A pipette's tip-ejector arm has to snap onto its pushrod and come off again without tools, by a pinch of finger and thumb from behind, under 10 N each. We need the latch that does this. It stays on the arm.

Heights are from the rod's lower end. The rod is Ø3, with a 45° cone from Ø0.6 at the end. Its groove runs from 1.7 to 3.4 mm, with a Ø1.6 floor. The arm is a steel channel round the rod, 4.4 mm wide outside. Its two flat front edges lie 1.6 mm in front of the rod's axis, from 1.5 to 26.4 mm.

Above 6.5 mm everything runs inside a passage, 12 mm wide at the rod's front face and 17 mm at its front wall. Keep within 6.3 mm in front of the rod's axis, also while releasing.

The latch only lifts the arm on the return stroke; a shoulder on the rod does the pushing. It goes through the autoclave at 121 °C with the arm. Yearly need: 50,000.

One strip of 0.4 mm 301 spring steel does the holding, springing and releasing. It is stamped in a progressive die, and it stands the autoclave.

The leaf is 4.4 mm wide, like the channel, and 17 mm long. Only its top 3 mm is laser-welded to the channel's edges, so 14 mm can bend.

At the foot a 2 mm wide hook turns 60° toward the rod. Unloaded, it would reach 0.4 mm past the groove's floor, so it stays pressed in. When the arm is pushed on, the rod's cone lifts it aside.

Two tabs splay forward at 45°. Squeezing them from behind wedges the leaf away from the rod. The hook must move 1.1 mm from its free position, which takes about 6 N at the tabs, or 3 N a finger before friction. At the weld that is 6 N × 12.3 mm / 0.117 mm³ = 630 MPa, which calls for spring temper.

Such hard strip cracks in tight bends, so the inside radius is 1.6 mm, four thicknesses.

CAD program (OpenSCAD, mm):

```openscad
// Latch. A leaf across the arm's channel. Its tabs are splayed, so that a pinch from behind wedges its hook out of the pushrod.
// z points up from the leaf's foot, 3.8 mm above the rod's lower end; y points forward from the channel's front edges, 1.6 mm in front of the rod's axis.

$fn = 96;

LATCH_L = 17;
LATCH_W = 4.4;
LATCH_T = 0.4;
LATCH_R = 4 * LATCH_T;
// it presses 0.4 on the floor of the pushrod's groove
HOOK_W = 2;
HOOK_ANGLE = 60;
HOOK_L = 0.5;
TAB_W = 3.4;
TAB_ANGLE = 45;
TAB_L = 3;
TAB_R = 0.7;

eps = 0.01;

function arc(r, angle, n = 32) =
    [for (i = [0 : n]) [r * sin(angle * i / n), LATCH_R + LATCH_T / 2 - r * cos(angle * i / n)]];

// A bend of the latch's strip and the flat beyond it: from the origin along +x, turning toward +y.
// Its root reaches eps behind the origin, into the leaf.
module flange(angle, length, width, corner) {
    mid = LATCH_R + LATCH_T / 2;
    outer = arc(LATCH_R + LATCH_T, angle);
    inner = arc(LATCH_R, angle);
    along = length * [cos(angle), sin(angle)];

    difference() {
        linear_extrude(width, center = true)
            polygon(concat(
                [[-eps, -LATCH_T / 2]],
                outer,
                [outer[len(outer) - 1] + along, inner[len(inner) - 1] + along],
                [for (i = [len(inner) - 1 : -1 : 0]) inner[i]],
                [[-eps, LATCH_T / 2]]
            ));

        // rounded corners at the end of the flat
        translate([0, mid, 0])
            rotate([0, 0, angle])
                translate([0, -mid, 0])
                    for (m = [0, 1])
                        mirror([0, 0, m])
                            translate([length - corner, 0, width / 2 - corner])
                                rotate([90, 0, 0])
                                    linear_extrude(2 * LATCH_T, center = true)
                                        difference() {
                                            square(corner + eps);
                                            circle(corner);
                                        }
    }
}

module tab() {
    flange(TAB_ANGLE, TAB_L, TAB_W, TAB_R);
}

module hook_end() {
    flange(HOOK_ANGLE, HOOK_L, HOOK_W, LATCH_T / 2);
}

module latch() {
    union() {
        for (m = [0, 1])
            mirror([m, 0, 0])
                translate([LATCH_W / 2, LATCH_T / 2, TAB_W / 2])
                    tab();
        translate([-LATCH_W / 2, 0, 0])
            cube([LATCH_W, LATCH_T, LATCH_L]);
        translate([0, LATCH_T / 2, 0])
            rotate([0, 90, 180])
                hook_end();
    }
}

latch();
```
